- This is the last segment of a robot hand's thumb, and the one that presses on the object.
- Measure from its pivot, x toward the thumb's end and y toward the object.
- At (0, 0) it holds the shank of a pivot bush: 4.95 mm across, 4.3 mm long between a flange and a washer.
- At (-6.3, -0.5) it holds the shank of a link pin's bush: 2.95 mm across, also 4.3 mm long. The link curls the tip.
- Contact falls about 25 mm ahead of the pivot, with up to 2 N. The link then pushes on its pin with up to 10 N.
- The end may reach 40 mm from the pivot at most.
- Tightening the screws must not squeeze the part.
- A classroom product, kept dry. 1,000 are needed a year, without a mould.

The tip is a flat outline with two bush holes, so it is laser-cut from 4 mm extruded acrylic. Each sheet is gauged, and taken only if it is 3.85 to 4.15 mm thick. The shanks are then 0.15 to 0.45 mm longer than the plate is thick, which keeps the clamping force in the bushes. Cast sheet won't do: it can be 4.8 mm thick, and the screws would squeeze it.

The holes are reamed to 5 and 3 mm in one jig. Their centres are 6.3 mm apart, which leaves 2.3 mm of acrylic between them. A round of 4 mm radius carries the link pin behind the pivot.

The end swells toward the object to 8.8 mm above the pivot's axis. The round at the pivot is 8 mm, so the pad meets a flat object first. The part ends 30.8 mm from the pivot. Between pivot and pad the plate is still over 10 mm deep, and 2 N puts less than 1 MPa on it.

The 3.5 mm hole in the pad carries nothing.

The part in CadQuery (millimetres):

```python
"""Thumb tip."""

import math
import cadquery as cq

PLATE = 4
PIVOT_BORE, PIN_BORE = 5, 3  # reamed
LUG_R = 4  # of the acrylic round a link pin


def polar(radius, angle, centre=(0, 0)):
    angle = math.radians(angle)
    return centre[0] + radius * math.cos(angle), centre[1] + radius * math.sin(angle)


HEEL = polar(6.3, 185)  # the short link's pin on the tip
THUMB_PAD, THUMB_HOLE = (24.5, 0), 3.5


def belt(a, ra, b, rb):
    """A plate whose edge runs anticlockwise round two circles and along their tangents."""
    dx, dy = b[0] - a[0], b[1] - a[1]
    way = math.degrees(math.atan2(dy, dx))
    opening = math.degrees(math.acos((ra - rb) / math.hypot(dx, dy)))
    start = polar(ra, way - opening, a)
    return (
        cq.Workplane("XY")
        .moveTo(*start)
        .lineTo(*polar(rb, way - opening, b))
        .threePointArc(polar(rb, way, b), polar(rb, way + opening, b))
        .lineTo(*polar(ra, way + opening, a))
        .threePointArc(polar(ra, way + 180, a), start)
        .close()
        .extrude(PLATE)
    )


body = (
    cq.Workplane("XY")
    .polyline([(0, -7.3), (14, -7.3), (26, -4.9), (20, 4.8), (0, 2.2)])
    .close()
    .extrude(PLATE)
    .edges("|Z")
    .edges(cq.selectors.NearestToPointSelector((14, -7.3, PLATE / 2)))
    .fillet(20)
)

tip = (
    cq.Workplane("XY")
    .circle(8)
    .extrude(PLATE)
    .union(body)
    .union(belt((24.8, 0.6), 6, (23.4, 2), 6.8))
    .union(cq.Workplane("XY").pushPoints([HEEL]).circle(LUG_R).extrude(PLATE))
    .faces(">Z")
    .workplane(origin=(0, 0, 0))
    .pushPoints([THUMB_PAD])
    .hole(THUMB_HOLE)
    .pushPoints([(0, 0)])
    .hole(PIVOT_BORE)
    .pushPoints([HEEL])
    .hole(PIN_BORE)
)

result = tip
```
